- Backs the foam of a trainer's backrest and ties its tube frame together.
- Datum: hinge axis of the backrest; heights run up the back, widths from its middle.
- Frame, with all rear faces in one plane: a cross beam 40 mm high, centred at 115; a hoop of 25 mm tube with the centre lines of its legs at ±135 and of its top at 420.
- Armrest mounts begin at ±218, between heights of about 80 and 150.
- Cushion: bonded on, flat-backed, half width 208 at −20, 219 at 170, 204 at 280, 166 at 466. The pan should follow its outline closely.
- A patient pushes back with 1500 N at a height of 300.
- Helpers grip the backrest from behind.
- One per machine, 200 machines a year.

The hoop and beam carry the push in bending. The pan spreads it from the foam into them and keeps the hoop's legs from spreading, so a flat sheet is enough. I laser-cut it from 2 mm S355 and stitch-weld it behind the frame; short welds limit the warping of so thin a sheet.

It reaches from 20 to 464 mm up the back and follows the cushion's outline: just inside its edge higher up, and some 2 mm outside it near the lower corners. At its widest it is 434 mm. That half width of 217 mm stops 1 mm short of the armrest mounts. The top corners are rounded at 40 mm and the sides curve gently, as the cushion does.

There are no folds: the tubes give the stiffness, and a flange would stand out behind or cut into the foam. Hands do reach the edges, and the sheet is too large to tumble, so the edges are brushed on both faces before coating.

The part in OpenSCAD (millimetres):

```openscad
// Back pan. Stitch-welded behind the beam and the hoop.
//
// Drawn lying flat: x is the height above the hinge axis, y the width from the middle, and z runs forward from the rear face.

$fn = 360;

BACK_PAN_T = 2;

// Closes a half outline, given from the top of the back down, by its mirror image.
function both_sides(half) = concat(
    half,
    [for (k = [len(half) - 1 : -1 : 0]) [half[k][0], -half[k][1], half[k][2]]]
);

function xy(corner) = [corner[0], corner[1]];
function unit(v) = v / norm(v);

// A convex face with rounded corners, each [x, y, radius], given counterclockwise.
module outline(corners) {
    count = len(corners);
    points = [for (c = corners) xy(c)];
    polygon([
        for (k = [0 : count - 1])
            let (
                a = unit(points[k] - points[(k + count - 1) % count]),
                b = unit(points[(k + 1) % count] - points[k]),
                turn = atan2(cross(a, b), a * b),
                r = corners[k][2],
                reach = r * tan(turn / 2),
                centre = points[k] - a * reach + r * [-a[1], a[0]],
                heading = atan2(a[1], a[0]),
                steps = ceil($fn * turn / 360)
            )
            for (i = [0 : steps])
                let (t = heading + turn * i / steps)
                centre + r * [sin(t), -cos(t)]
    ]);
}

module pan() {
    linear_extrude(height = BACK_PAN_T)
        outline(both_sides([
            [464, 160, 40],
            [280, 203, 400],
            [154, 217, 100],
            [40, 217, 10],
            [20, 200, 10]
        ]));
}

pan();
```
